Wanted: the swinging half of a drone arm's fold hinge, 6,000 a year. It joins the outer arm tube to the fold pin. Datum: the hinge plane on the arm's axis, x outward, z up.

- Outer tube: carbon, 40 mm outside, starting at x = 1.3. Two M3 threads inside it face -y at x = 12 and 38. The liner that holds them covers the tube's end from x = 0.3, and its 31 mm lip reaches back to x = -3.7 round the motor's leads, which come through a 32 mm bore in the fixed half.
- Pin: 6 mm, vertical, at x = -11, y = -30, in a fork that opens 34 mm, with a 1.6 mm washer on each side.
- The fixed half covers the tube's +y side up to y = 0, and has 4 mm radii where it leaves its flange. Its 45 mm round body lies behind the hinge plane.
- A locking sleeve screws over both halves: 48 mm thread, 1.5 mm deep, 5 mm lead, with cones that lose 1 mm of radius in 6 mm, 51 mm across from x = 0 and 44.8 mm from x = 42. It must be able to squeeze the halves together. The thread is right-handed and runs on from half to half: along the middle of the -y side its grooves lie at x = 8.75, 13.75 and so on.
- Unlocked, this part alone carries the 1.4 kg arm, about 6 N m at the pin.
- Locked, the hinge carries the rotor's thrust, up to 150 N upward at x = 458, or 69 N m at the hinge plane. The sleeve passes it on to the fixed half.
- The arm swings 114 degrees. Outdoor use.

Whenever the sleeve is off, the whole arm hangs on this part, with about 6 N m at the pin. That load and a shallow outside thread suit a die casting in A380. In flight the thrust bends the locked hinge with 69 N m. Even if this half shell bore that alone, its section modulus of 1,600 mm³ at the thread's root would keep the stress to about 43 MPa, against a yield point of about 160 MPa.

A half shell, about 54 mm long, lies along the tube and is bonded and screwed to it. Outdoors, bare A380 corrodes where it touches carbon, so the casting needs a conversion coat, glue over its whole bore and paint outside. It stops 0.5 mm short of the middle, so the sleeve's cones can wedge both halves onto the tube before they touch. Its inner corners are chamfered 2.5 mm to pass the fixed half's radii. The screw heads sit 22.2 mm from the axis, just under the thread's 22.5 mm root, so the sleeve passes over them.

The knuckle is 30.8 mm high, which fills the fork less its two washers. Rows of small pockets core it and keep the metal even. Shell and knuckle meet in 3 mm radii. A gusset behind the root plate curves round the fixed body with 0.6 mm of clearance. The pin hole is cast small, 5.5 mm at its mouths and 3.9 mm in the middle, then drilled to 5.9 mm and reamed to 6.1 mm.

The part in CadQuery (millimetres):

```python
"""Moving hinge half."""

import math
import cadquery as cq

DRAFT = 0.6  # ribs, pins and seats
DIE_DRAFT = 3  # cores of the die castings
FIT = 0.1  # glue gap on each side between the tube and the cast bore
LEAD_IN = 0.5
TUBE_D = 40
TUBE_R = TUBE_D / 2
PIVOT = (-11, -30)
SLEEVE_D = 45
CABLE_BORE = 32
FORK_Z = 17
KNUCKLE_CELL_H = 3.2
KNUCKLE_CELL_PITCH = 6
PIN_HOLE = 6.1
WASHER_T = 1.6
KNUCKLE_Z, KNUCKLE_R = FORK_Z - WASHER_T, 6.5
LEAD, THREAD_D, THREAD_DEPTH, FLANK, BACKLASH = 5, 48, 1.5, 30, 0.3  # trapezoidal lock thread
THREAD_R, CORE_R = THREAD_D / 2, THREAD_D / 2 - THREAD_DEPTH
THREAD_L, CONE_X, CONE_R = 36, (42, 48), (22.4, 21.4)
ROOT_CONE_X, ROOT_CONE_R = (0, 6.6), (25.5, 24.4)  # 1 in 6 like the other; it thickens the shells where they bend most
SHELL_START, SHELL_L, SPLIT = 0.3, 54, 0.5
SHELL_CHAMFER = 2.5
KNUCKLE_FILLET, GUSSET_FILLET = 3, 2  # where the moving shell leaves its knuckle, and behind its root plate
SHELL_SCREWS_X, SHELL_SCREW_SEAT = (12, 38), 22.2
Z_TO_X = ((0, 0, 0), (0, 1, 0), 90)


def turned(profile):
    """A body of revolution about z from (radius, height) corners."""
    return cq.Workplane("XZ").polyline(profile).close().revolve(360, (0, 0, 0), (0, 1, 0))


def groove_width(r):
    """The width of the lock thread's groove at radius r."""
    return (LEAD + BACKLASH) / 2 + 2 * (r - (THREAD_R + CORE_R) / 2) * math.tan(math.radians(FLANK))


def thread_grooves(root, mouth, start, turns):
    """Single turns of the right-handed lock thread's groove, on z."""
    corners = [(r, way * groove_width(r) / 2) for r, way in ((root, -1), (mouth, -1), (mouth, 1), (root, 1))]
    helix = cq.Workplane(obj=cq.Wire.makeHelix(LEAD, LEAD, root))
    turn = cq.Workplane("XZ").polyline(corners).close().sweep(helix, isFrenet=True)
    return [turn.translate((0, 0, start + k * LEAD)) for k in range(turns)]


def threaded_shell(length):
    """Both half shells of the hinge as one tube on x, with a cone at each end of its thread; the thread is flattened where they part."""
    bore = TUBE_R + FIT
    shell = turned([
        (bore, -1), (CONE_R[0], -1), (CONE_R[0], 0.6), (THREAD_R, 2.2), (THREAD_R, THREAD_L - 1.6),
        (CONE_R[0], THREAD_L), *zip(CONE_R, CONE_X), (CONE_R[1], length), (bore, length),
    ])
    for groove in thread_grooves(CORE_R, THREAD_R + 0.3, -LEAD, THREAD_L // LEAD + 2):
        shell = shell.cut(groove)
    flats = (
        cq.Workplane("XZ")
        .center(length / 2, 0)
        .rect(length + 10, 2 * (CORE_R - 0.2))
        .extrude(THREAD_R + 1, both=True, taper=2)
    )
    root_cone = turned([
        (CORE_R - 0.8, -1), (ROOT_CONE_R[0], -1), *zip(ROOT_CONE_R, ROOT_CONE_X), (CORE_R - 0.8, ROOT_CONE_X[1] + 2.4),
    ])
    return shell.rotate(*Z_TO_X).intersect(flats).union(root_cone.rotate(*Z_TO_X))


ROOT_PLATE_X, ROOT_PLATE_Y, ROOT_PLATE_END = (-4, 0.2), -20, -15
SHELL_CORNER = [(SHELL_START + SHELL_CHAMFER, -SPLIT), (SHELL_START, -SPLIT - SHELL_CHAMFER)]

(x, y), back = PIVOT, ROOT_PLATE_X[0] + 0.1

knuckle_profile = (
    cq.Sketch()
    .push([PIVOT])
    .circle(KNUCKLE_R)
    .reset()
    .polygon([
        (x, y + KNUCKLE_R),
        (x + 4, y - 5),
        (ROOT_PLATE_X[1] - 0.4, y + 1.5),
        (ROOT_PLATE_X[1] - 0.1, y + KNUCKLE_R),
        (x, y + KNUCKLE_R),
    ])
    .clean()
)
knuckle = cq.Workplane("XY", origin=(0, 0, -KNUCKLE_Z)).placeSketch(knuckle_profile).extrude(2 * KNUCKLE_Z)
for start, low, height, depth in (
    (y - KNUCKLE_R, x + KNUCKLE_R - 1.3, KNUCKLE_CELL_H, 2 * KNUCKLE_R - 3),
    (y - KNUCKLE_R - 1, x - KNUCKLE_R, KNUCKLE_CELL_H + 0.2, 2.6),
):
    cells = (
        cq.Workplane("ZX", origin=(0, start, 0))
        .center(0, (low + 2) / 2)
        .rarray(KNUCKLE_CELL_PITCH, 1, 4, 1)
        .rect(height, 2 - low)
        .extrude(depth, taper=DIE_DRAFT)
    )
    knuckle = knuckle.cut(cells)

sleeve_room_r = (SLEEVE_D + 1.2) / 2
sleeve_room = (
    cq.Workplane("YZ", origin=(x - 1, 0, 0))
    .circle(sleeve_room_r)
    .extrude(back - (x - 1))
    .faces(">X")
    .edges()
    .fillet(GUSSET_FILLET)
    .faces(">X")
    .workplane()
    .circle(sleeve_room_r - GUSSET_FILLET)
    .extrude(2)
)
# lies round the fixed half's sleeve
gusset = (
    cq.Workplane("XY", origin=(0, 0, -KNUCKLE_Z))
    .polyline([
        (x, y + KNUCKLE_R - 1),
        (ROOT_PLATE_X[0] + 1, y + KNUCKLE_R - 1),
        (ROOT_PLATE_X[0] + 1, -12),
        (x, y + KNUCKLE_R),
    ])
    .close()
    .extrude(2 * KNUCKLE_Z)
    .cut(sleeve_room)
)

# the shell's end runs out into the knuckle's faces in a radius
root_ring = turned([
    (TUBE_R + FIT, back), (ROOT_CONE_R[0], back), *zip(ROOT_CONE_R, ROOT_CONE_X), (TUBE_R + FIT, ROOT_CONE_X[1]),
])
root = (
    cq.Workplane("XZ", origin=(0, -SPLIT, 0))
    .moveTo(back, 0)
    .lineTo(back, KNUCKLE_Z)
    .lineTo(SHELL_START + 0.3 - KNUCKLE_FILLET, KNUCKLE_Z)
    .tangentArcPoint((KNUCKLE_FILLET, KNUCKLE_FILLET))
    .lineTo(1, KNUCKLE_Z + KNUCKLE_FILLET)
    .lineTo(1, 0)
    .close()
    .extrude(THREAD_D)
    .mirror("XY", union=True)
    .intersect(root_ring.rotate(*Z_TO_X))
)

plate_low = y + KNUCKLE_R - 1
plate = (
    cq.Workplane("XZ", origin=(0, ROOT_PLATE_Y, 0))
    .center(sum(ROOT_PLATE_X) / 2, 0)
    .rect(ROOT_PLATE_X[1] - ROOT_PLATE_X[0], 2 * (KNUCKLE_Z + 1))
    .extrude(15, both=True, taper=DRAFT)
    .intersect(
        cq.Workplane("XY")
        .box(6, ROOT_PLATE_END - plate_low, 2 * KNUCKLE_Z, centered=(False, False, True))
        .translate((-5, plate_low, 0))
    )
    .cut(cq.Workplane("YZ", origin=(-5, 0, 0)).circle(CABLE_BORE / 2 + 1).extrude(6))
)

# The moving half alone carries the arm while this is unlocked.
shell_outline = (
    cq.Workplane("XY", origin=(0, 0, -30))
    .polyline([*SHELL_CORNER, (SHELL_START + 0.4, -30), (SHELL_L - 1, -30), (SHELL_L - 0.1, -SPLIT)])
    .close()
    .extrude(60)
)
half = threaded_shell(SHELL_L).intersect(shell_outline).union(root).union(plate).union(knuckle).union(gusset)

pin_hole = turned([
    (0, -KNUCKLE_Z),
    (PIN_HOLE / 2, -KNUCKLE_Z),
    (PIN_HOLE / 2, KNUCKLE_Z - LEAD_IN),
    (PIN_HOLE / 2 + LEAD_IN, KNUCKLE_Z),
    (0, KNUCKLE_Z),
])
half = half.cut(pin_hole.translate((x, y, 0)))

screw = turned([(0, -4), (1.6, -4), (1.6, -1.76), (3.36, 0), (3.45, 3), (0, 3)])  # ISO 10642 M3
screw = screw.rotate((0, 0, 0), (1, 0, 0), 90)
for screw_x in SHELL_SCREWS_X:
    half = half.cut(screw.translate((screw_x, -SHELL_SCREW_SEAT, 0)))

result = half
```
